- Two equal gears turn a robot's wrist drive through 90°, 1:1. Datum: the point where their axes cross.
- Each sits on a shaft of 25.015 to 25.02 mm that starts 42 mm from that point, with a 6 x 4 x 16 key between 44 and 62 mm.
- At 62 mm stands a bearing or a shaft shoulder. Only a ring of 25 to 30 mm may be touched there; what lies outside it doesn't turn with the gear.
- One of the two must also hold a 12 x 28 x 8 bearing, from 33 to 41 mm, for a shaft through its middle.
- They turn in machined bores of at least 65 mm, as far as 36 mm from that point. Behind that the room narrows to 51 mm across, and from 52 mm on to 42 mm.
- Torque: 24 N m peak, reversing, in grease.
- 1,600 a year.

One form for both places saves a second set-up, so each gear has the bearing seat, though only one uses it.

Module 3 with 20 teeth gives a pitch diameter of 60 mm. Teeth of full height would clear the 65 mm bore by only 0.4 mm. Stub teeth, 0.8 modules above the pitch cone and cut at 25°, bring the tips to 63.4 mm and are thick at the root. The face is 10 mm; at its middle the peak torque makes 24/0.0265 = 906 N.

Behind the teeth a 38 mm hub runs back, with 4.9 mm of steel over the keyway. Its back ends at 61 mm, and only a raised land of 29 mm reaches 62 mm. So thrust goes into the turning ring, and the hub clears the rest by 1 mm.

The blank is turned from 16MnCr5 and broached, and the teeth are milled. After case-hardening both bores are ground: 28 mm for the bearing, and 25 mm, a light press on the shaft.

CAD program (CadQuery, mm):

```python
"""Large mitre."""

import math
import cadquery as cq

LEAD = 0.5  # lead-in chamfer
KEY_PLAY = 0.01
N7 = 0.015
END_ROOM = 1  # along a shaft, between faces that must not bear on each other

BACKLASH = 0.04
MITRE_PRESSURE_ANGLE, MITRE_ADDENDUM, MITRE_WORKING, MITRE_DEDENDUM = 25, 0.8, 0.85, 1.15  # stub teeth, in modules

# A straight mitre gear; the apex is the origin and the hub lies toward +z.
MODULE, TEETH, FACE, HUB, BACK = 3, 20, 10, 38, 62
CONE = MODULE * TEETH / math.sqrt(2)

# DIN 6885 parallel key on a shaft, toward +x.
KEY_SHAFT, KEY_WIDTH, KEY_HEIGHT, KEY_DEPTH = 25, 6, 4, 2.5
KEY_HUB = round(KEY_SHAFT / 2 - KEY_DEPTH + KEY_HEIGHT + 0.1, 1)  # from the axis to the floor of the hub's keyway

BEARING_ACROSS, BEARING_WIDTH = 28, 8  # 6001
SHIM = (12, 17, 1)  # DIN 988: bore, outside, thickness
SMALL_MITRE_BACK = 32
MITRE_LAND = 29  # raised on the large hub's back, which so bears only on an inner ring or the input's shoulder
MITRE_SEAT = SMALL_MITRE_BACK + SHIM[2]  # from the apex to the first bearing


def involute(base, radius):
    angle = math.acos(min(base / radius, 1))
    return math.tan(angle) - angle


def rim_point(cone, height):
    """(radius, z) at a cone distance; height above the pitch cone is in modules."""
    size = MODULE * cone / CONE
    return round((cone + height * size) / math.sqrt(2), 2), round((cone - height * size) / math.sqrt(2), 2)


def gap_flank():
    """One flank of a tooth gap from the root up past the tip: (height, side) in modules."""
    pitch = TEETH / math.sqrt(2)
    base = pitch * math.cos(math.radians(MITRE_PRESSURE_ANGLE))
    half = (math.pi / 2 + BACKLASH / 2) / (2 * pitch) - involute(base, pitch)
    flank = [(r, half + involute(base, r)) for r in (pitch + h for h in (-MITRE_WORKING, -0.5, 0, 0.5, MITRE_ADDENDUM + 0.2))]
    return [(r * math.cos(a) - pitch, r * math.sin(a)) for r, a in flank]


def gap_section(cone):
    """The outline of a tooth gap, square to the pitch cone."""
    size = MODULE * cone / CONE
    left = [(h * size, s * size) for h, s in gap_flank()]
    right = [(h, -s) for h, s in left]
    along = cone / math.sqrt(2)
    return (
        cq.Workplane(cq.Plane(origin=(along, 0, along), xDir=(1, 0, -1), normal=(1, 0, 1)))
        .moveTo(*left[0])
        .threePointArc((-MITRE_DEDENDUM * size, 0), right[0])
        .spline(right[1:], includeCurrent=True)
        .lineTo(*left[-1])
        .spline(left[-2::-1], includeCurrent=True)
        .close()
        .val()
    )


# (radius, z) round the toothed rim, from the front face to the back of the rim
inner, under = CONE - FACE, -MITRE_DEDENDUM - 0.5
rim = [rim_point(*p) for p in ((inner, under), (inner, MITRE_ADDENDUM), (CONE, MITRE_ADDENDUM), (CONE, under))]
front = rim[0][1]

hub_back = BACK - END_ROOM
hub = [
    (HUB / 2, rim[-1][1]),
    (HUB / 2, hub_back - LEAD),
    (HUB / 2 - LEAD, hub_back),
    (MITRE_LAND / 2 + END_ROOM, hub_back),
    (MITRE_LAND / 2, BACK),
]

shaft_r = KEY_SHAFT / 2
seat_r = (BEARING_ACROSS - N7) / 2  # holds the inner shaft's bearing
seat_end = MITRE_SEAT + BEARING_WIDTH
bore = [
    (shaft_r + LEAD, BACK),
    (shaft_r, BACK - LEAD),
    (shaft_r, seat_end + LEAD),
    (shaft_r + LEAD, seat_end),
    (seat_r, seat_end),
    (seat_r, front + LEAD),
    (seat_r + LEAD, front),
]

blank = cq.Workplane("XZ").polyline(rim + hub + bore).close().revolve(360, (0, 0, 0), (0, 1, 0))

gap = cq.Solid.makeLoft([gap_section(CONE - FACE - 1), gap_section(CONE + 1)], True)
gaps = cq.Workplane("XY").polarArray(0, 180 / TEETH, 360, TEETH).eachpoint(lambda loc: gap.moved(loc))

keyway = cq.Workplane("XY").box(KEY_HUB, KEY_WIDTH + KEY_PLAY, BACK, centered=(False, True, False))

result = blank.cut(gaps).cut(keyway)
```
